- Holds the left edge of a cloth backrest to its frame above the armrest, where the frame curves.
- Datum: the hinge axis, on the left leg's centre line, measured up the leg.
- The leg is 19 mm tube. It is straight to 307 mm, then bends 54 degrees rearward at 38 mm centre-line radius. Another bend, toward the seat's middle, starts 29 mm after that one.
- Keep the leg bare below 175 mm for the armrest's pivot.
- The backrest's cloth, 0.5 mm thick, comes in from the seat's middle and follows the same curve.
- Tape 0.3 mm thick is folded over both ends.
- When the seat is folded, the leg lies on a hard plastic rest from 199 to 265 mm.
- Takes part of a 400 N push. Outdoors. 60,000 a year.

The curve is the difficulty. Round the 54 degree bend, cloth on the front of the tube travels about 45 mm and cloth on the rear about 27 mm. Slits would let it lie flat, but each slit is a raw edge under load. I leave the polyester whole and ease it round the bend.

It begins at 176 mm, just above the bare length, and ends 10 mm past the bend, on straight tube, where the end tape can lie flat before the next bend starts. This also covers the stretch from 199 to 265 mm, so cloth and not painted tube lands on the rest.

The section wraps the tube at 9.8 mm radius and closes on the backrest cloth with a 10 mm lap on each face, 44 to 54 mm from the leg's axis. Both layers then share the pull.

The part in CadQuery (millimetres):

```python
"""Left upper sleeve."""

from math import acos, atan2, cos, hypot, radians, sin, tan
import cadquery as cq

TUBE, BEND_R = 19, 38
TUBE_R = TUBE / 2
LEG = 326
SWEEP = 54
CLOTH = 0.5
LAP = 10
SEAM_R = 6
TAPE_THICK = 0.3
TAPE_FOLD = 1
SLEEVE_WIDTH = 54
NOTCH = (147, 175)
SHOULDER = 11
SLEEVE_R, LAP_Y = TUBE_R + TAPE_THICK, CLOTH / 2 + TAPE_THICK
SWEEP_FROM = LEG - BEND_R * tan(radians(SWEEP / 2))


def skin(offset):
    """Points along one skin of the sleeve, from one seam lap round the tube to the other."""
    cx, cy = SLEEVE_WIDTH - LAP, LAP_Y + SEAM_R
    out = atan2(cx, cy) - acos((SLEEVE_R + SEAM_R) / hypot(cx, cy))
    seam_r, wrap_r = SEAM_R - offset, SLEEVE_R + offset
    half = [(SLEEVE_WIDTH, LAP_Y + offset)]
    half += [(cx - seam_r * sin(a), cy - seam_r * cos(a)) for a in (0, out / 2, out)]
    half += [(wrap_r * sin(out), wrap_r * cos(out))]
    return half + [(-wrap_r, 0)] + [(x, -y) for x, y in reversed(half)]


def sleeve(workplane):
    """Section of the sleeve round a tube. The panel lies toward +x, between its two seam laps."""
    outer, inner = skin(CLOTH), skin(0)[::-1]
    return (
        workplane
        .moveTo(*outer[0])
        .lineTo(*outer[1])
        .threePointArc(outer[2], outer[3])
        .lineTo(*outer[4])
        .threePointArc(outer[5], outer[6])
        .lineTo(*outer[7])
        .threePointArc(outer[8], outer[9])
        .lineTo(*outer[10])
        .lineTo(*inner[0])
        .lineTo(*inner[1])
        .threePointArc(inner[2], inner[3])
        .lineTo(*inner[4])
        .threePointArc(inner[5], inner[6])
        .lineTo(*inner[7])
        .threePointArc(inner[8], inner[9])
        .lineTo(*inner[10])
        .close()
    )


def on_sweep(angle):
    """The plane across the back leg's centre line, that far round its rearward bend."""
    c, s = cos(radians(angle)), sin(radians(angle))
    return cq.Plane(
        origin=(0, BEND_R * (c - 1), SWEEP_FROM + BEND_R * s),
        xDir=(1, 0, 0),
        normal=(0, -s, c),
    )


# From the arm's notch up the leg and round its bend
bottom = NOTCH[1] + TAPE_FOLD
leg = sleeve(cq.Workplane("XY", origin=(0, 0, bottom))).extrude(SWEEP_FROM - bottom)
bend = sleeve(cq.Workplane("XY", origin=(0, 0, SWEEP_FROM))).revolve(
    SWEEP, (0, -BEND_R, 0), (1, -BEND_R, 0)
)
shoulder = sleeve(cq.Workplane(on_sweep(SWEEP))).extrude(SHOULDER - TAPE_FOLD)

result = leg.union(bend).union(shoulder)
```
